Each of a small robot's two drive motors must be joined to a planetary gearbox that was made for another motor. Two adapters a year.

Sizes in mm, from the common axis. The motor's fixed base is 21 across, with two M2 threads 12 apart. Its 2 mm shaft carries a 4.5 mm spacer and a 4.8 mm pinion, which must pass through. The motor's mounting face lies 3.5 from the gearbox's end face. The gearbox is 22 across, and its ring gear is open at that end, 14.6 in bore; the planets begin 1.2 inside. Four M2 screws come through the gearbox on an 18 mm circle, at 45° to the line of the motor's screws, and reach 3 past its end face.

The whole unit is pushed through a 23.6 mm slot. Torque is 0.05 N m at most, at 26,200 rpm. The pinion must run true in the gears.

True running decides this piece, so both centring faces are turned. A seat 21.02 mm across and 1 mm deep takes the motor's base. A spigot of 14.58 mm, 1 mm long, enters the ring gear and stops 0.2 mm short of the planets. Each has only 0.02 mm of play.

Aluminium 6061 turns well and holds M2 threads at little weight. The outside is 23 mm, so the adapter passes the 23.6 mm slot. A 5 mm bore clears the pinion.

Between seat and gearbox lie 3.5 mm of metal. The gearbox screws reach 3 mm into it and cannot touch the motor. The motor's own screws go in from the gearbox side. Their countersinks are cut deep enough that the heads lie level with the gearbox's end face, 1 mm below the spigot's end and clear of the planets. All these holes are drilled through one jig.

The part in FreeCAD (millimetres):

```python
"""Motor adapter."""

import math
import FreeCAD as App
import Part
from FreeCAD import Vector

EDGE = 0.3
GEARBOX_PCD = 18
GEARBOX_BORE = 14.6
ADAPTER_D, ADAPTER_T, ADAPTER_BORE, DRIVE_BOLTS = 23, 3.5, 5, 12
DRIVE_BASE_D = 21
SPIGOT_D, SPIGOT_L, MOTOR_SEAT_D, MOTOR_SEAT_L = GEARBOX_BORE - 0.02, 1, DRIVE_BASE_D + 0.02, 1
ADAPTER_L = MOTOR_SEAT_L + ADAPTER_T + SPIGOT_L


def polar(r, angle):
    return r * math.cos(math.radians(angle)), r * math.sin(math.radians(angle))


TIE_BOLTS = [polar(GEARBOX_PCD / 2, 45 + 90 * k) for k in range(4)]


def turned(profile):
    """Revolves a profile of (radius, z) about Z."""
    points = [Vector(r, 0, z) for r, z in profile]
    extent = Part.Face(Part.makePolygon(points + points[:1]))
    return extent.revolve(Vector(0, 0, 0), Vector(0, 0, 1), 360)


def make_motor_adapter():
    """Joins the brushless motor to a gearbox that was made for a brushed one. Its seat centres the motor, and its spigot the ring gear, each with 0.02 of play."""
    shoulder = ADAPTER_L - SPIGOT_L
    body = turned([
        (ADAPTER_BORE / 2, MOTOR_SEAT_L),
        (ADAPTER_BORE / 2, ADAPTER_L),
        (SPIGOT_D / 2 - EDGE, ADAPTER_L),
        (SPIGOT_D / 2, ADAPTER_L - EDGE),
        (SPIGOT_D / 2, shoulder),
        (ADAPTER_D / 2 - EDGE, shoulder),
        (ADAPTER_D / 2, shoulder - EDGE),
        (ADAPTER_D / 2, EDGE),
        (ADAPTER_D / 2 - EDGE, 0),
        (MOTOR_SEAT_D / 2 + EDGE, 0),
        (MOTOR_SEAT_D / 2, EDGE),
        (MOTOR_SEAT_D / 2, MOTOR_SEAT_L),
    ])

    holes = [Part.makeCylinder(2 / 2, shoulder, Vector(x, y, 0)) for x, y in TIE_BOLTS]
    sink = 4.5 + 2 * SPIGOT_L
    for way in (1, -1):
        x = way * DRIVE_BOLTS / 2
        holes.append(Part.makeCylinder(2.2 / 2, ADAPTER_L, Vector(x, 0, 0)))
        holes.append(Part.makeCone(sink / 2, 0, sink / 2, Vector(x, 0, ADAPTER_L), Vector(0, 0, -1)))

    for hole in holes:
        body = body.cut(hole)
    return body.removeSplitter()


result = make_motor_adapter()
Part.show(result)
```
